- Closes the left side of a robot's curved rear cover and fastens it to the hull.
- Datum: y aft from a step in the deck's side, z up from the deck's surface, x from the centre line.
- Cover: its skin ends at x 154. Its outer line has corners (154, −212), (133, −52), (98, 52), (23, 135), (−65, 135) and (−65, 3), the middle four rounded by 302, 152, 42 and 32 mm.
- Deck: reaches x 164 ahead of the step, 150 behind it.
- Hull wall: outer face at x 150, M4 threads at (37, −75) and (37, −20).
- Two rings, 18 mm across and 4 mm thick with 5 mm bores, are welded to the cheek's inner face round its screw holes. They fill the gap to the hull wall.
- A side panel hangs at x 165. Behind it are a sensor's lead at (39, −121) and a hexagon post, 7 mm across flats, at (23, −59).
- The cover is pushed on from behind, with lead and post in place.
- Load: half of a 2 kg cover, 50 N over a kerb. 60 a year.

The cheek has to slide into the 15 mm between hull wall and side panel, so it is a flat sheet: 2 mm 5052-H32, laser-cut, welded to the cover's end and coated with it. It lies at x 154 to 156, and its rear edge follows the skin's outer line, so the weld can be dressed flush.

The front edge is stepped. Above the deck it runs forward with the cover, 3 mm over the surface. Below, it stops at y 1, because the deck is wider than the cheek ahead of its step.

Lead and post would block the way on. Two slots, 14 mm wide and open toward the front, let the cheek pass them. They end 7 mm beyond each centre.

Two 5 mm holes meet the hull's M4 threads. The 0.5 mm added to the usual clearance takes up welding errors. With 50 N on two screws, strength needs no further thickness.

CAD program (build123d, mm):

```python
"""Left rear cheek. The brief's x 154, y 0 and z 0 lie here at x 0, y 185 and z 520."""

import math
from build123d import *

LEFT = (1, 0, 0)
CLEAR = {3: 3.4, 4: 4.5, 5: 5.5, 6: 6.6, 8: 9}
SKIN = 2
DECK_Z = 520
PANEL_SCREWS = [*[(y, z) for y in (-135, 135) for z in (438, 492)], (-224, 479), (208, 461)]
SONARS = [(-247, 428), (224, 399)]
REAR_TOP = 655
REAR_SKIRT_Y = 186
REAR_COVER = [(339, 308), (318, 468, 300), (283, 572, 150), (208, REAR_TOP, 40), (120, REAR_TOP, 30), (120, DECK_Z + 3)]
REAR_SCREWS = [(222, 445), (222, 500)]


def polar(origin, length, angle):
    return origin[0] + length * math.cos(math.radians(angle)), origin[1] + length * math.sin(math.radians(angle))


def heading(a, b):
    return math.degrees(math.atan2(b[1] - a[1], b[0] - a[0]))


ON_FLOOR = (Align.CENTER, Align.CENTER, Align.MIN)


def outline(points):
    """A closed outline through corners (u, v) or (u, v, radius)."""
    clockwise = sum(a[0] * b[1] - a[1] * b[0] for a, b in zip(points, [*points[1:], points[0]])) < 0
    with BuildSketch() as sketch:
        Polygon(*[p[:2] for p in (points[::-1] if clockwise else points)], align=None)
        for u, v, radius in (p for p in points if len(p) == 3):
            fillet(sketch.vertices().sort_by_distance((u, v, 0))[0], radius)
    return sketch.sketch


def link(a, ra, b, rb):
    """Two round ends and the tangents between them."""
    way, spread = heading(a, b), math.degrees(math.acos((ra - rb) / math.dist(a, b)))
    with BuildSketch() as sketch:
        with BuildLine():
            first = ThreePointArc(polar(a, ra, way + spread), polar(a, -ra, way), polar(a, ra, way - spread))
            second = ThreePointArc(polar(b, rb, way - spread), polar(b, rb, way), polar(b, rb, way + spread))
            Line(first @ 1, second @ 0)
            Line(second @ 1, first @ 0)
        make_face()
    return sketch.sketch


def along_x(sketch, x0, x1, mode=Mode.ADD):
    """Extrudes a side view (y, z)."""
    extrude(Plane.YZ.offset(x0) * sketch, x1 - x0, dir=LEFT, mode=mode)


def facing(point, way):
    return Plane(origin=point, z_dir=way).location


def bosses(d, points, way, length, mode=Mode.ADD):
    with Locations(*[facing(p, way) for p in points]):
        Cylinder(d / 2, length, align=ON_FLOOR, mode=mode)


def holes(d, points, way, depth):
    bosses(d, points, way, depth, Mode.SUBTRACT)


hem, *rolls, front = REAR_COVER
with BuildPart() as cheek:
    along_x(outline([hem, *[(y, z, r + SKIN) for y, z, r in rolls], front, (REAR_SKIRT_Y, front[1], 2), (REAR_SKIRT_Y, hem[1], 6)]), 0, SKIN)
    holes(CLEAR[4] + 0.5, [(0, *p) for p in REAR_SCREWS], LEFT, SKIN)
    for y, z in (SONARS[1], PANEL_SCREWS[-1]):  # it slides past the sensor's lead and the panel's standoff
        along_x(link((y, z), 7, (REAR_SKIRT_Y - 7, z), 7), 0, SKIN, Mode.SUBTRACT)

result = cheek.part
```
